- Rotating shell of a flooded outer-rotor motor; drives a boat's propeller at 5,000 rpm.
- Datum: its inner floor, where a 6 x 12 mm thrust washer bears; z forward.
- Magnet ring: 33.96 mm outside, 20 mm long, from z 5. Its flux must return through the shell.
- Shaft: 5.03 mm seat going aft from a shoulder at z 0, with a clip behind at z -4.
- Propeller hub: 39.3 mm bore up to z 24, end wall against z -4. Two M3 screws on a 22 mm circle, and two 4 mm water holes between them.
- Fixed skirt: 39.6 mm inside, from z 25; web at z 31. Line and sand must be kept out here.
- Peak torque 1 N m; thrust 70 N.
- Runs in fresh water, 200 a year.

The shell is also the magnets' yoke, so it must be magnetic, and it runs wet. Stainless 430 is both. Turning it from bar keeps magnet seat and shaft bore true to each other.

The outside is 39 mm, to slip into the propeller's hub. Over the 34 mm magnet seat that leaves a 2.5 mm yoke. A 1 mm step at z 5 sets the magnets' depth.

The floor is 4 mm thick. It holds the shaft's press fit and two M3 threads. Peak torque loads each screw with 1 / 0.011 / 2 = 45 N. Two 4 mm holes line up with the hub's and let the bearing water out.

At the front the rim is turned down to 38 mm and runs 3 mm into the fixed skirt, with a 0.8 mm gap. Line and sand would have to turn a corner to get in.

The part in FreeCAD (millimetres):

```python
"""Rotor bell; z runs forward, and the inner floor, the brief's datum, lies here at z = -22."""

import FreeCAD as App
import Part
from FreeCAD import Vector

SKIRT_Z = 3
STATOR_Z = -17
MAGNET_D = 34
BELL_D = 39
BELL_FLOOR = -22
BELL_T = 4
BELL_RIM = 6
PRESS_D = 5
PROP_PCD = 22
FLUSH_HOLE = 4
RIM_D, RIM_Z = 38, SKIRT_Z - 0.5
BELL_BACK = BELL_FLOOR - BELL_T


def outline(points):
    """A closed face in the XZ plane through points (u, v)."""
    corners = [Vector(u, 0, v) for u, v in points]
    return Part.Face(Part.makePolygon(corners + corners[:1]))


r, rim, seat = BELL_D / 2, RIM_D / 2, MAGNET_D / 2
bell = outline([(PRESS_D / 2, BELL_BACK), (r - 0.5, BELL_BACK), (r, BELL_BACK + 0.5), (r, RIM_Z - 0.5), (rim, RIM_Z), (rim, BELL_RIM), (seat + 0.4, BELL_RIM), (seat, BELL_RIM - 0.4),
                (seat, STATOR_Z), (seat - 1, STATOR_Z), (seat - 1, BELL_FLOOR), (PRESS_D / 2, BELL_FLOOR)]).revolve(Vector(0, 0, 0), Vector(0, 0, 1), 360)

holes = []
for side in (-1, 1):
    holes.append(Part.makeCylinder(1.5, BELL_T + 2, Vector(side * PROP_PCD / 2, 0, BELL_BACK - 1)))  # M3
    holes.append(Part.makeCylinder(FLUSH_HOLE / 2, BELL_T + 2, Vector(0, side * PROP_PCD / 2, BELL_BACK - 1)))

result = bell.cut(holes)
Part.show(result)
```
